In a robot's forearm, a 6805 ball bearing (25 x 37 x 7) supports one side of the wrist. It sits in a bored seat, flush with the outer face of a 10 mm thick aluminium cheek, with a lip behind it. Nothing yet stops it from creeping outward.

- Hold the outer ring in. The inner ring slides on its journal, so the thrust is only friction, under 20 N.
- Whatever lies inside a 30 mm circle turns, and must not be touched.
- A belt pulley 24 mm across begins 8 mm outside the face.
- A cover's seal leaves a clear circle of 67 mm round the bearing's axis.
- The bearing must come out with hand tools.
- 25 a year.

With so little thrust, a flat ring on three screws is enough. It is laser-cut from 1.5 mm 304 and needs no further work.

The bore is 33 mm. It overlaps the 37 mm outer ring by 2 mm all round and stays 1.5 mm clear of the turning parts. The outside is 52 mm, well within the 67 mm circle.

Three M3 screws sit on a 45 mm circle. Their threads in the cheek then keep 2.5 mm of aluminium between themselves and the bearing's seat, and the 3.4 mm holes leave 1.8 mm of rim outside. With low button heads the whole stands about 3.2 mm off the face, which leaves almost 5 mm to the pulley.

The part in FreeCAD (millimetres):

```python
"""Bearing keeper."""

import FreeCAD as App
import Part
from FreeCAD import Vector
import math

KEEPER_D, KEEPER_PCD, KEEPER_T = 52, 45, 1.5
BEARINGS = {"6805": (25, 37, 7), "6801": (12, 21, 5), "688": (8, 16, 5)}
CLEAR = {2.5: 2.9, 3: 3.4, 4: 4.5, 5: 5.5, 6: 6.6, 8: 9, 10: 11}


def bolt_circle(pcd, count, start=45):
    angles = [math.radians(start + 360 * k / count) for k in range(count)]
    return [Vector(pcd / 2 * math.cos(a), pcd / 2 * math.sin(a), 0) for a in angles]


KEEPER_SCREWS = bolt_circle(KEEPER_PCD, 3, 60)

part = Part.makeCylinder(KEEPER_D / 2, KEEPER_T)
holes = [Part.makeCylinder(BEARINGS["6805"][1] / 2 - 2, KEEPER_T)]
holes += [Part.makeCylinder(CLEAR[3] / 2, KEEPER_T, p) for p in KEEPER_SCREWS]

result = part.cut(holes)
Part.show(result)
```
